Between a servo motor's stator and its brake sits a section that carries the brake and lets the power lead in. Heights run forward from its rear seam; 20,000 a year.

- Neighbours' faces at 0 and 8 mm, each with a 53 mm bore 4.4 deep and a 50 x 1 O-ring.
- Outline as the neighbours': 60 mm square, its corners cut back to 38.5 mm flats and hollowed, so that a key reaches the screws of the motor's front flange.
- Brake magnet: 49 mm across, front face at -2, to be centred. Three M2.5 screws at 21.75 mm radius (30°, 150°, 270°) reach 5.85 past that face. Torque 0.58 N m.
- Shaft: 11.8 mm, turning.
- Stator potting begins at 6.7, inside 48.4 mm diameter.
- A 10.2 mm wide phase plug at height 4, 12 to 21 mm from the axis toward the lead side, is pushed in by a finger from the brake side.
- Lead: rubber collar 13.6 x 4.6 at height 4; outlet screws M2.5, 22 apart. One earth lug for M3.
- Four M3 tie screws pass on a 59.6 mm circle, at 60° and every quarter turn.

A web, bosses and two spigots in one thin piece suit die casting in A380, with the seam faces, the spigots, the magnet's seat, the shaft's hole, the lead's slot and the threads machined. The tie screws' holes, 3.4 mm at their narrow end, and four more cores that thin the lobes stay as cast.

The web is 2 mm thick. The rear spigot's inside is turned to 49.1 mm and centres the magnet. Three bosses, 4.5 mm high, give its screws 6.5 mm of metal; each screw sees only 0.58 / (3 x 0.02175) = 9 N from the torque.

A window 26 mm wide, starting 10.5 mm from the axis, lets a finger reach the phase plug and the brake's wires pass. Round the shaft's 12.4 mm hole stands a collar 6.2 mm high, which keeps loose cores off the turning shaft. The lead's cores are only 1.2 and 1.3 mm thick: a collar of 5 mm would end 1.7 mm under the potting, so that one could slip over it and chafe. At 6.2 mm it leaves 0.5 mm of height, and 1.0 mm to the edge of the potting's 18.8 mm hole, too little for either core.

The earth has its own 3.2 mm boss, low enough for lug and screw head to stay under the potting. The 13.6 x 4.6 slot leaves 1.7 mm of rim above and below. Both O-ring grooves give a 20% squeeze.

The model, in CadQuery:

```python
"""Intermediate bracket."""

from math import cos, radians, sin, tan
import cadquery as cq

SQUARE, FLAT, EDGE_R, HOLLOW_R = 60, 38.5, 2.5, 5
COVER_L = 19.5
HOUSING_L = 28.5
MID_L = 8
Z_HOUSING = COVER_L
Z_MID = Z_HOUSING + HOUSING_L
SEAM = 0.3  # chamfer at each seam
DRAFT = 0.7  # of the castings' sides
CORE_DRAFT, STOCK, LEAD = 2, 0.5, 0.3
BORE, SPIGOT_D, SPIGOT_ID, SPIGOT_L = 53, 52.96, 49, 4
SEAL_GROOVE_D = 51.4
SEAL_GROOVE_W = 1.4
SEAL_AT = 1.9
TIE_R = 29.8
TIE_ANGLE = 60
LOBE_CORE = 4
COVER_SCREW = (16, -26)
# The collar ends 0.5 under the stator's potting, so that no core slips over it
Z_YOKE, WEB_T, WEB_HOLE, COLLAR_D, COLLAR_H, WINDOW_W, WINDOW_Y, WINDOW_R = 46, 2, 12.4, 17, 6.2, 26, 10.5, 23.9
YOKE_BOSS_D, YOKE_BOSS_H = 6.6, 4.5
EARTH_AT = (-18, 2)
EARTH_BOSS_D = 7
EARTH_BOSS_H = 3.2
YOKE_D = 49
BRAKE_R = 21.75
BRAKE_ANGLES = (30, 150, 270)
Z_POWER = Z_MID + MID_L / 2
POWER_PITCH = 22
LEAD_SLOT = (13.6, 4.6)
POWER_WALL = 7.5
THREADS = {2: (0.4, 1.6, 2.4), 2.5: (0.45, 2.05, 2.9), 3: (0.5, 2.5, 3.4)}
POWER_THREAD = (2.5, 5.8, 6.6)


def polar(r, angle):
    return r * cos(radians(angle)), r * sin(radians(angle))


def lean(height, angle):
    return height * tan(radians(angle))


def quarters(x, y):
    return [(x, y), (-y, x), (-x, -y), (y, -x)]


TIE_HOLES = quarters(*polar(TIE_R, TIE_ANGLE))
COVER_HOLES = quarters(*COVER_SCREW)
BRAKE_HOLES = [polar(BRAKE_R, a) for a in BRAKE_ANGLES]


def turned(*points):
    """A solid turned about Z, through points (r, z) or (r, z, corner radius)."""
    section = cq.Sketch().polygon([p[:2] for p in (*points, points[0])])
    for r, z, radius in (p for p in points if len(p) == 3):
        section = section.vertices(cq.selectors.NearestToPointSelector((r, z, 0))).fillet(radius).reset()
    return cq.Workplane("XZ").placeSketch(section).revolve(360, (0, 0, 0), (0, 1, 0))


def discs(places, d, z):
    return cq.Workplane("XY", origin=(0, 0, z)).pushPoints(places).circle(d / 2)


def body_outline():
    """Four flats, with the corners hollowed for the key of the flange screws."""
    a, b = FLAT / 2, SQUARE / 2
    points = [
        (b, -a), (b, a), (a, a), (a, b), (-a, b), (-a, a),
        (-b, a), (-b, -a), (-a, -a), (-a, -b), (a, -b), (a, -a)]
    return (
        cq.Sketch()
        .polygon(points + points[:1])
        .vertices(cq.selectors.BoxSelector((-a - 1, -a - 1, -1), (a + 1, a + 1, 1)))
        .fillet(HOLLOW_R)
        .reset()
        .vertices(">X or <X or >Y or <Y")
        .fillet(EDGE_R)
        .reset()
    )


def tapped_hole(size, tapped, drilled, point=140):
    """A blind thread down from z = 0."""
    core = THREADS[size][1] / 2
    tip = drilled + core / tan(radians(point / 2))
    return turned((0, 0), (size / 2, 0), (size / 2, -tapped), (core, -tapped), (core, -drilled), (0, -tip))


def spigot_line(face, way):
    """The turned line (r, z) of a spigot that stands on a face, from its end to its root; way is 1 upward."""
    r, end = SPIGOT_D / 2, face + way * SPIGOT_L
    return [(r - LEAD, end), (r, end - way * LEAD), (r, face)]


def spigot_cut(face, way):
    """What the lathe takes off a face and its spigot, with the O-ring's groove."""
    end, inside, line = face + way * SPIGOT_L, SPIGOT_ID / 2 - 1, spigot_line(face, way)
    far, near = (face + way * (SEAL_AT + side * SEAL_GROOVE_W / 2) for side in (1, -1))
    groove = [(SPIGOT_D / 2, far), (SEAL_GROOVE_D / 2, far), (SEAL_GROOVE_D / 2, near), (SPIGOT_D / 2, near)]
    return turned((inside, end + way), (inside, end), *line[:2], *groove, line[2], (SQUARE, face), (SQUARE, end + way))


def raw_spigot(face, way):
    root, end, r = face + way * STOCK, face + way * (SPIGOT_L + STOCK), BORE / 2 + STOCK
    return turned((0, root), (r, root), (r - lean(SPIGOT_L, CORE_DRAFT), end), (0, end))


YOKE_SEAT_Z, YOKE_SEAT_D = Z_YOKE - Z_MID, YOKE_D + 0.1
WEB_Z = YOKE_SEAT_Z + WEB_T
YOKE_SEAT_LINE = [
    (YOKE_SEAT_D / 2 + LEAD, -SPIGOT_L), (YOKE_SEAT_D / 2, LEAD - SPIGOT_L), (YOKE_SEAT_D / 2, YOKE_SEAT_Z),
    (WEB_HOLE / 2, YOKE_SEAT_Z), (WEB_HOLE / 2, WEB_Z + COLLAR_H + 1)]


def web_window():
    return (
        cq.Sketch()
        .circle(WINDOW_R)
        .push([(0, WINDOW_Y + WINDOW_R / 2)])
        .rect(WINDOW_W, WINDOW_R, mode="i")
        .reset()
        .vertices()
        .fillet(2)
        .reset()
    )


def intermediate_bracket_casting():
    parting, top, end, under = MID_L + STOCK, MID_L + SPIGOT_L + STOCK, -SPIGOT_L - STOCK, YOKE_SEAT_Z - STOCK
    hole, pilot = WEB_HOLE / 2 - STOCK, YOKE_SEAT_D / 2 - STOCK
    casting = (
        cq.Workplane("XY", origin=(0, 0, parting))
        .placeSketch(body_outline())
        .extrude(-(parting + STOCK), taper=DRAFT)
        .faces("<Z")
        .edges()
        .chamfer(SEAM + STOCK)
        .union(raw_spigot(MID_L, 1))
        .union(raw_spigot(0, -1))
    )
    # The web, with a collar that keeps the leads off the shaft
    casting = casting.cut(turned(
        (0, top), (SPIGOT_ID / 2 + 0.2, top), (SPIGOT_ID / 2 - 0.2, WEB_Z, 1), (COLLAR_D / 2 + 0.2, WEB_Z, 1), (COLLAR_D / 2, WEB_Z + COLLAR_H), (hole, WEB_Z + COLLAR_H),
        (hole - 0.3, under), (pilot - 0.1, under, 0.5), (pilot, end), (0, end)))
    window = (
        cq.Workplane("XY", origin=(0, 0, WEB_Z + 1))
        .placeSketch(web_window())
        .extrude(-(WEB_Z + 1 - under), taper=CORE_DRAFT)
    )
    return (
        casting.cut(window)
        .union(discs([EARTH_AT], EARTH_BOSS_D, WEB_Z).extrude(EARTH_BOSS_H, taper=CORE_DRAFT))
        .union(discs(BRAKE_HOLES, YOKE_BOSS_D, WEB_Z).extrude(YOKE_BOSS_H, taper=CORE_DRAFT))
        .cut(discs(TIE_HOLES + COVER_HOLES, LOBE_CORE, parting).extrude(-(parting + STOCK), taper=CORE_DRAFT))
    )


bracket = (
    intermediate_bracket_casting()
    .cut(spigot_cut(MID_L, 1))
    .cut(spigot_cut(0, -1))
    .cut(turned((0, -SPIGOT_L), *YOKE_SEAT_LINE, (0, YOKE_SEAT_LINE[-1][1])))
    .copyWorkplane(cq.Workplane("XY", origin=(0, 0, MID_L + SPIGOT_L)))
    .pushPoints([EARTH_AT])
    .hole(3)
    .pushPoints(BRAKE_HOLES)
    .hole(2.5)
)

side = (0, SQUARE / 2, Z_POWER - Z_MID)
bracket = bracket.cut(
    cq.Workplane(cq.Plane(origin=side, xDir=(1, 0, 0), normal=(0, 1, 0)))
    .slot2D(*LEAD_SLOT)
    .extrude(-POWER_WALL)
)
power_hole = tapped_hole(*POWER_THREAD, point=118).rotate((0, 0, 0), (1, 0, 0), -90).translate(side)
for x in (-POWER_PITCH / 2, POWER_PITCH / 2):
    bracket = bracket.cut(power_hole.translate((x, 0, 0)))

result = bracket
```
